A camera head hangs its camera between two of these, 200 mm apart, under a pan-turning top plate 13 mm thick. The tilt axis is 360 mm below the plate's upper face. On one leg a gearmotor sits there, with a turning shaft of 24 mm and four M5 screws on a 50 mm square; on the other a plain bush of 25 mm. Over each leg's outer face goes a sealed case, 400 × 106 mm, whose rim cord needs a flat seat; its M5 screws stand 384 × 90 mm apart, centred 230 mm below the same face. Camera and lens weigh 8 kg and the motor gives 20 Nm at most. Heads are rained on and hosed down; eight legs are needed a year.

The case decides the outline. Centred at 230 mm and 400 mm long, it ends at 430 mm, so the leg is 430 × 106 mm and closes the case as its floor.

The motor and the bush need different things on the same axis. One pattern serves both: a 25 mm hole, with four clearance holes round it. All legs are then alike. But round the bush the four 5.5 mm holes hold no motor, and the case covers them from outside only: left empty, they would let hosed water in from the camera's side, and it would seep in through the plain bush as well. So each of the four is closed with an M5 × 12 screw, its head inside the case on a bonded sealing washer, and a thin nut toward the camera. These screws go in after the camera's cradle, which needs 6 of the 8 mm between it and this leg to slip on to the motor's shaft. They then stand less than 5 mm out of the leg, and clear the cradle by 3 mm. The bush has a V-ring on its 20 mm trunnion, in the same 8 mm, with its lip against the leg.

It is laser-cut from 6.35 mm 5052 aluminium, which is light, welds to the top plate and resists weather. The thickness gives the case's M5 screws a thread of more than one diameter. With the head on its side, the camera's 80 N at 360 mm is 29 Nm. Shared by two legs of 712 mm³ that is 20 MPa, and with cases, motor and cradle it stays below 40 MPa. The leg has no folds, so the cord meets a flat face all round.

CAD program (CadQuery, mm):

```python
"""Yoke leg."""

import cadquery as cq

T6 = 6.35
YOKE_WIDTH = 106
YOKE_LENGTH = 430
TILT_X = 360
MOTOR_BOLTS = 50
CASE = (400, 106, 60)
CASE_SCREWS = (384, 90)
CLEAR = {3: 3.4, 4: 4.5, 5: 5.5, 6: 6.6, 8: 9, 10: 11, 12: 13.5, 16: 17.5, 20: 22, 24: 26}

thickness = T6

part = (
    cq.Workplane("XY")
    .box(YOKE_LENGTH, YOKE_WIDTH, thickness, centered=(False, True, True))
    .edges("|Z")
    .fillet(5)
)

# On the bush's leg, screws on sealing washers close the motor's four holes
part = (
    part.faces(">Z")
    .workplane(origin=(TILT_X, 0, 0))
    .hole(25)
    .faces(">Z")
    .workplane(origin=(TILT_X, 0, 0))
    .rarray(MOTOR_BOLTS, MOTOR_BOLTS, 2, 2)
    .hole(CLEAR[5])
    .faces(">Z")
    .workplane(origin=(YOKE_LENGTH - CASE[0] / 2, 0, 0))
    .rarray(*CASE_SCREWS, 2, 2)
    .hole(5)
)

result = part
```
